The front of a hinged engine hood, made of 2 mm aluminium sheet, has to be closed by a wall that also carries the lifting handle (pull 100 N) and lets cooling air in; 60 are needed a year. Measured from the deck below and from the middle, the hood's outer skin there is 331 mm wide at 355 mm height, slopes out to 510 mm wide at 260 mm, and drops straight from there. For each millimetre toward the rear, the skin widens by 0.21 mm on each side and its top rises by 0.11 mm. The handle has two M6 threads at ±50 mm, 52 mm up; a guard for the air inlet has 4 mm rivets at ±45 and ±135 mm, 336 mm up, and three groups of holes 60 mm wide and 8 mm high, centred between them at 0 and ±90 mm.

The wall is welded into the hood, so it is the same aluminium, 5052-H32, in 2 mm. One laser cut makes outline and openings together, and the part stays flat.

The outline follows the hood's inside with about 0.1 mm of play at the wall's front face, close enough to weld thin sheet without filling a gap. As the hood widens toward the rear, the play grows to as much as 0.6 mm at the back face, so the weld runs along the front. The outline also sets the hood's shape while it is welded. The lower edge ends 2 mm above the deck, so the wall doesn't touch it when the hood shuts.

Three windows of 68 × 14 mm lie behind the guard's groups of holes and leave all of them open. Between the windows 22 mm of sheet remains, with a 4.2 mm rivet hole in its middle. The handle's screws pass through two 6.6 mm holes near the lower edge, far from the hinges above, where the pull has the longest lever.

The model, in OpenSCAD:

```openscad
// Nose panel. Heights (z) count from the ground; the deck's top lies at z = 648.

$fn = 96;

SIDES = [-1, 1];
CLEAR_6 = 6.6;
HULL_HALF = 335;
RIM_Z = 640;
DECK_T = 4;
HOOD_GAP = 1;
DECK_Z = RIM_Z + DECK_T;
HOOD_T = 2;
HOOD_SLOPE = 90 / 85;
// y, half width of the top, height of the top, half width
NOSE_FRONT = [280, 160, 1000, 250];
NOSE_REAR = [700, 252, 1045, HULL_HALF + HOOD_GAP + HOOD_T];
SEAM_Y = NOSE_REAR[0];
PANEL_Y = 305;
GRILLE_Z = 984;
GRILLE_RIVET_XS = [-135, -45, 45, 135];
HANDLE_Z = 700;
HANDLE_HALF = 50;
DECK_TOP = DECK_Z + 4;

function nose_at(y) =
    NOSE_FRONT + (NOSE_REAR - NOSE_FRONT) * (y - NOSE_FRONT[0]) / (SEAM_Y - NOSE_FRONT[0]);

// Sketch plane (x, z) at y; it extrudes toward -y.
module front(y, amount) {
    translate([0, y, 0])
        rotate([90, 0, 0])
            linear_extrude(amount)
                children();
}

module rectangle(u0, u1, v0, v1, r) {
    translate([u0 + r, v0 + r])
        offset(r = r)
            square([u1 - u0 - 2 * r, v1 - v0 - 2 * r]);
}

// Round holes in a sketch.
module holes(points, d) {
    for (p = points)
        translate(p)
            circle(d = d);
}

// A panel that stands inside a hood of that section.
module panel_outline(section, bottom, inset, r = 4) {
    half_top = section[1];
    top = section[2];
    half = section[3];
    corner = inset * tan(22.5);
    top_x = half_top - corner;
    side_x = half - inset;
    side_z = top - (half - half_top) * HOOD_SLOPE - corner;
    low = bottom - 3 * r; // the rounded lower corners are trimmed off

    intersection() {
        offset(r = r)
            offset(delta = -r)
                polygon([
                    [top_x, top - inset],
                    [side_x, side_z],
                    [side_x, low],
                    [-side_x, low],
                    [-side_x, side_z],
                    [-top_x, top - inset]
                ]);
        translate([-half, bottom])
            square([2 * half, top - bottom]);
    }
}

front(PANEL_Y + HOOD_T, HOOD_T)
    difference() {
        panel_outline(nose_at(PANEL_Y), DECK_TOP + 2, HOOD_T + 0.15);
        holes([for (x = GRILLE_RIVET_XS) [x, GRILLE_Z]], 4.2);
        holes([for (s = SIDES) [s * HANDLE_HALF, HANDLE_Z]], CLEAR_6);
        for (x = [-90, 0, 90])
            rectangle(x - 34, x + 34, GRILLE_Z - 7, GRILLE_Z + 7, 5);
    }
```
